A small belt conveyor has its drive pulley below the beam. This roller turns the return strand from level to straight down, toward that pulley.

1. The belt is 25 wide and 1.5 thick, and runs with its back on the roller through a quarter turn, at 105 mm/s, with up to 25 N in the strand.
2. Datum is the roller's axis. The beam's underside is 16 mm above it. The drive pulley, 32 in diameter, has its axis 29.5 mm to the side and 46.5 mm below.
3. The roller turns on two 6800 bearings (10 x 19 x 5) on a fixed axle, between plates 27 mm apart. Shims of 1.2 mm go between bearings and plates, and some end float must remain.
4. A loose spacer, 15 across and 13.9 long, sits between the inner rings.
5. The other pulleys are crowned and steer the belt.
6. 120 a year.

The pulley's radius and the belt put the descending strand's outer face 17.5 mm from the pulley's axis. That leaves 29.5 - 17.5 = 12 mm of radius for a vertical strand, so the roller is 24 mm across. The belt then passes 2.5 mm under the beam.

I turn it from 6061 bar. The load is only 25 x √2 = 35 N, and the 2.5 mm of wall over the bearings is ample.

Each end has a seat of 18.99 mm, 5 deep, for a light press fit. The 16 mm bore between them leaves a shoulder for the outer ring and clears the spacer. With a width of 24 and two shims, 0.6 mm of float remains between the plates.

The outside is plain, because the crowned pulleys already steer the belt. Its edges are chamfered by 0.5 mm.

CAD program (build123d, mm):

```python
"""Snub roller."""

from build123d import *

EDGE = 0.5  # lead-in chamfers
PULLEY_W = 24
BEARING_D = 19
BEARING_W = 5
PULLEY_BORE = 16
BEARING_SEAT = BEARING_D - 0.01
SEAT_LEAD = 0.3
CROWN_L = 5
SNUB_D = 24


def turned(*points):
    """Half the section of a round piece, from (diameter, z) corners."""
    with BuildSketch(Plane.XZ) as half:
        Polygon(*[(d / 2, z) for d, z in points], align=None)
    return half.sketch


def rim(diameter, crown):
    """A roller's outside, from one end toward its middle."""
    end, small = PULLEY_W / 2, diameter - 2 * crown
    return [(small - 2 * EDGE, end), (small, end - EDGE), *[(diameter, end - CROWN_L)] * (crown > 0)]


def mirrored(half):
    return [*half, *[(d, -z) for d, z in half[::-1]]]


diameter = SNUB_D
crown = 0

end, seat = PULLEY_W / 2, PULLEY_W / 2 - BEARING_W
bore = [(PULLEY_BORE, seat), (BEARING_SEAT, seat), (BEARING_SEAT, end - SEAT_LEAD), (BEARING_SEAT + 2 * SEAT_LEAD, end)]
with BuildPart() as part:
    revolve(turned(*mirrored(bore + rim(diameter, crown))), Axis.Z)

result = part.part
```
